A cover for the nose of a small wheeled robot, seen first and knocked often, but carrying no load. Datum: the hull's front wall at axle height, on the middle plane; sizes run forward, up and sideways.
- The hull's cheeks stand 132 mm apart. They reach 18 mm forward at axle height, 11.9 at 35 up and 5.7 at 49 up; the cover must not stand out beyond them.
- The deck's front edge lies 7 mm behind the wall and 54 up; the cover should run into it flush. Below that edge the hull slopes back, from 44 up at the wall to 51 up under the deck.
- Four bosses, 8 mm across and 4.5 high with M3 inserts, stand at 40 up, ±50 and at 17 down, ±23.
- Two charging contacts with 9.5 mm heads at 35 down, ±14, must stay bare.
- Wet use; 300 a year.

Nothing loads this cover, so the choice turns on 300 pieces a year with sunk screw seats, pockets behind them and a lip. Powder-printed PA12 gives all of these in one piece without a mould.

The wall is 3 mm and thins to 2 mm toward the deck's edge. At 131 mm wide it leaves 0.5 mm at each cheek; from 2 mm below the axle down it is 123 mm wide and leaves 4.5 mm. The face stands 11 mm in front of the hull wall and slopes back from 35 mm up to meet the deck with a 0.3 mm gap.

Each screw has a 2 mm seat that rests on the end of its boss. At the upper two a 9 mm pocket clears the boss where the sloping wall would touch it; the lower two need none. The lower seats lie 4.5 mm under the face, so M3 pan heads disappear. The upper seats lie only 2.4 mm under the slope, and their heads stand out of it by up to 0.7 mm, still inside the cheeks' outline. The cover ends 27 mm below the axle, 3 mm above the contacts' heads. There a lip runs back to 0.4 mm from the hull and closes the gap, save for 4.5 mm at each end, where water can run out.

The part in build123d (millimetres):

```python
"""Front plate. The origin is the drive axle on the middle plane: X toward the tail, Y up, Z to the left. The hull's front wall is at X = -50."""

from build123d import *

WALL = 3
BOSS_D = 8
CLEARANCE = {2: 2.4, 3: 3.4, 4: 4.5, 6: 6.6, 8: 9, 12: 13}  # ISO 273 medium, but M12 fine
DECK_H = 54
NOSE_X = -68
DECK_FRONT_X = -43
FRONT_WALL_X = -50
CHEEK_U = 66
FRONT_FACE = [(DECK_FRONT_X - 0.3, DECK_H), (-55, 49), (-61, 35), (-61, -27)]
FRONT_U = CHEEK_U - 0.5
FRONT_SCREWS = [(40, 50), (40, -50), (-17, 23), (-17, -23)]  # height, side
FRONT_BOSS_X, FRONT_SEAT_X = -54.5, -56.5
FRONT_NOTCH_W, FRONT_NOTCH_H, FRONT_NOTCH_SLOPE = 11, 3, 14
FRONT_STEP, FRONT_STEP_H = 4, 2  # the plate is narrower below this height
SCREW_SINK_D = 7.5


def upright(x):
    """The upright plane at x, facing the tail; its x is the height, its y points to the left side."""
    return Plane((x, 0, 0), x_dir=(0, 1, 0), z_dir=(1, 0, 0))


def outline(points, radius=0):
    """The face inside the points; it faces up, whichever way round they run."""
    points = list(points)
    clockwise = sum((b[0] - a[0]) * (b[1] + a[1]) for a, b in zip(points, points[1:] + points[:1])) > 0
    with BuildSketch() as sketch:
        with BuildLine():
            Polyline(*(points[::-1] if clockwise else points), close=True)
        make_face()
        if radius:
            fillet(sketch.vertices(), radius)
    return sketch.sketch.face() if sketch.sketch.face().normal_at().Z > 0 else -sketch.sketch.face()


def drilled(at, d, start, end):
    return Solid.make_cylinder(d / 2, abs(end - start), Plane((*at, start), z_dir=(0, 0, end - start)))


top, foot = FRONT_FACE[0], FRONT_FACE[-1]
back = [(foot[0] + WALL, foot[1]), (foot[0] + WALL, 34), (-52.5, 46.5), (top[0] - 1.5, DECK_H - WALL + 0.2), (top[0], DECK_H - WALL + 0.5)]
with BuildPart() as plate:
    extrude(outline(FRONT_FACE + back), amount=FRONT_U, both=True)
    with Locations((foot[0] + WALL, foot[1], 0)):  # a lip closes the gap to the hull
        Box(FRONT_WALL_X - 0.4 - foot[0] - WALL, WALL, 2 * FRONT_U, align=(Align.MIN, Align.MIN, Align.CENTER))
    with Locations((foot[0], foot[1], 0)):
        Box(FRONT_WALL_X - 0.4 - foot[0], FRONT_NOTCH_H - foot[1] + 2, FRONT_NOTCH_W + 4, align=(Align.MIN, Align.MIN, Align.CENTER))
    notch = [foot, (foot[0], FRONT_NOTCH_H), (FRONT_WALL_X - 2.4, FRONT_NOTCH_H - FRONT_NOTCH_SLOPE), (FRONT_WALL_X - 2.4, foot[1])]
    extrude(outline(notch), amount=FRONT_NOTCH_W / 2, both=True, mode=Mode.SUBTRACT)
    step = [(foot[1], FRONT_U), (FRONT_STEP_H, FRONT_U), (FRONT_STEP_H - FRONT_STEP, FRONT_U - FRONT_STEP), (foot[1], FRONT_U - FRONT_STEP)]
    for s in (-1, 1):
        extrude(upright(foot[0]) * outline([(h, s * u) for h, u in step]), amount=FRONT_WALL_X - foot[0], mode=Mode.SUBTRACT)
    for p in FRONT_SCREWS:
        add(upright(0) * drilled(p, 10, FRONT_SEAT_X - (0 if p[0] > 0 else 2), FRONT_BOSS_X))
        add(upright(0) * drilled(p, BOSS_D + 1, FRONT_BOSS_X, FRONT_WALL_X), mode=Mode.SUBTRACT)
        add(upright(0) * drilled(p, SCREW_SINK_D, FRONT_SEAT_X, NOSE_X), mode=Mode.SUBTRACT)
        add(upright(0) * drilled(p, CLEARANCE[3], FRONT_SEAT_X, FRONT_BOSS_X), mode=Mode.SUBTRACT)

result = plate.part
```
